The idler roller of a short food conveyor turns on a standing axle. Two screws push the axle's ends to tension the belt. Each machine has three such conveyors, so 180 axles a year.

Datum: middle of the roller, measured along its axis.

- Bearings in the roller's ends: bore 10 mm, 6 mm wide, outer faces at ±117 mm; the inner ring is 13.8 mm outside
- The outer rings are pressed into the roller and turn; the inner rings stand still and must slide on by hand
- Bore of the roller between the bearings: 20 mm
- Side rails with their inner faces at ±120 mm, 10 mm thick; the axle's ends lie in notches 19.4 mm wide, open above, with their floors 4 mm below the axis
- Beyond them, from ±132 to ±142 mm, two arms with slots 8.3 mm wide carry the axle; the tension screws push at ±137 mm
- Belt pull 200 N in all
- Wet, rinsed daily

Everything here is round and on one axis, so the axle is turned from 12 mm bright bar in stainless 304, held in a collet.

The 12 mm middle is left as drawn. Its shoulders at ±110.8 mm stand 0.2 mm inside the bearings and touch only the inner rings. The seats are 9.99 mm, a sliding fit. They end at ±119.6 mm, which leaves 0.4 mm to each rail.

From there 8 mm stubs run through the rails and arms to ±142 mm, flush with the arms' outer faces. The weakest section is the root of the stub: 100 N x 17.4 mm over 50 mm³ gives 35 MPa, low for this steel. Small chamfers at the seats and tips lead the bearings and arms on.

CAD program (CadQuery, mm):

```python
"""Idler axle."""

import cadquery as cq

ROLLER_L = 234
RAIL_Y = 120
BEARING_W = 6
AXLE_JOURNAL = 9.99
END_ROOM = 0.4  # between each seat's end and its rail; half as much between shoulder and bearing
STUB_D = 8
AXLE_D = 12
AXLE_END = 142


def turned(*profile):
    """A solid of revolution about z, from (radius, z) corners."""
    return cq.Workplane("XZ").polyline(profile).close().revolve(360, (0, 0), (0, 1))


seat, stub, inner, outer = AXLE_JOURNAL / 2, STUB_D / 2, ROLLER_L / 2 - BEARING_W - END_ROOM / 2, RAIL_Y - END_ROOM
half = [(AXLE_D / 2, inner), (seat, inner), (seat, outer - 0.3), (seat - 0.3, outer), (stub, outer), (stub, AXLE_END - 0.5), (stub - 0.5, AXLE_END), (0, AXLE_END)]

result = turned(*[(r, -z) for r, z in half[::-1]], *half)
```
